- A robot's cable harness, 34 mm thick, enters a round cup at the elbow and leaves it sideways through a notch in the wall. This piece keeps the harness from lifting out of the notch.
- Datum: the cup's axis and its flat, machined rim.
- Rim: 190 mm outside, 118 inside.
- Notch: about 48 wide and 46 deep, open at the rim, at 0°.
- Threads in the rim: four M6, 14 deep, on a 152 circle at 45°, 135°, 225° and 315°.
- The harness slopes down from the mouth into the notch: its centre lies about 18 below the rim at the notch's inner end, and 27 at its outer end. The mouth must stay open for it, and for a shaft head 96 across.
- Load: the harness's push as the arm moves, a few tens of newtons.
- Needed: 300 a year.

Only the notch needs closing, but a small bridge over it would leave corners for the harness to snag on. A full ring covers the rim and turns the notch into a window. It is flat, so it is laser-cut from S235 plate.

The ring is 186 outside, 2 mm inside the rim's edge all round. Its bore is 118, level with the mouth, so the harness meets no step and the shaft can be drawn out with the ring in place.

That leaves a band 34 wide. At 5 mm thick it spans the 48 mm notch stiffly against the harness's push. The harness passes about 10 mm below the ring's outer edge, but it all but touches the edge of the bore, and rubs there as the arm moves. Four 6.6 holes match the M6 threads, all away from the notch. Tumbling alone would round the bore's edges by only a few tenths of a millimetre, too little for a harness that rubs. So both edges are turned to a radius of 2 mm after laser cutting, before the ring is tumbled and painted. That leaves 1 mm of straight bore between them, still 118 wide, and a groove 2 mm high against the rim, too narrow to catch the harness.

The part in CadQuery (millimetres):

```python
"""Cup ring."""

import cadquery as cq

CLEAR = {3: 3.4, 4: 4.5, 5: 5.5, 6: 6.6, 8: 9, 10: 11, 12: 13.5, 16: 17.5, 20: 24}
CUP_R = 95
CUP_BORE_R = 57
CUP_RING_T = 5
CUP_PCD = 152
CUP_RING_EDGE = 2  # radius of both edges of the bore, where the harness rubs


ring = (
    cq.Workplane("XY")
    .circle(CUP_R - 2)
    .circle(CUP_BORE_R + 2)
    .extrude(CUP_RING_T)
    .edges("%CIRCLE")
    .edges(cq.selectors.RadiusNthSelector(0))
    .fillet(CUP_RING_EDGE)
    .faces(">Z")
    .workplane(origin=(0, 0, 0))
    .polarArray(CUP_PCD / 2, 45, 360, 4)
    .hole(CLEAR[6])
)

result = ring
```
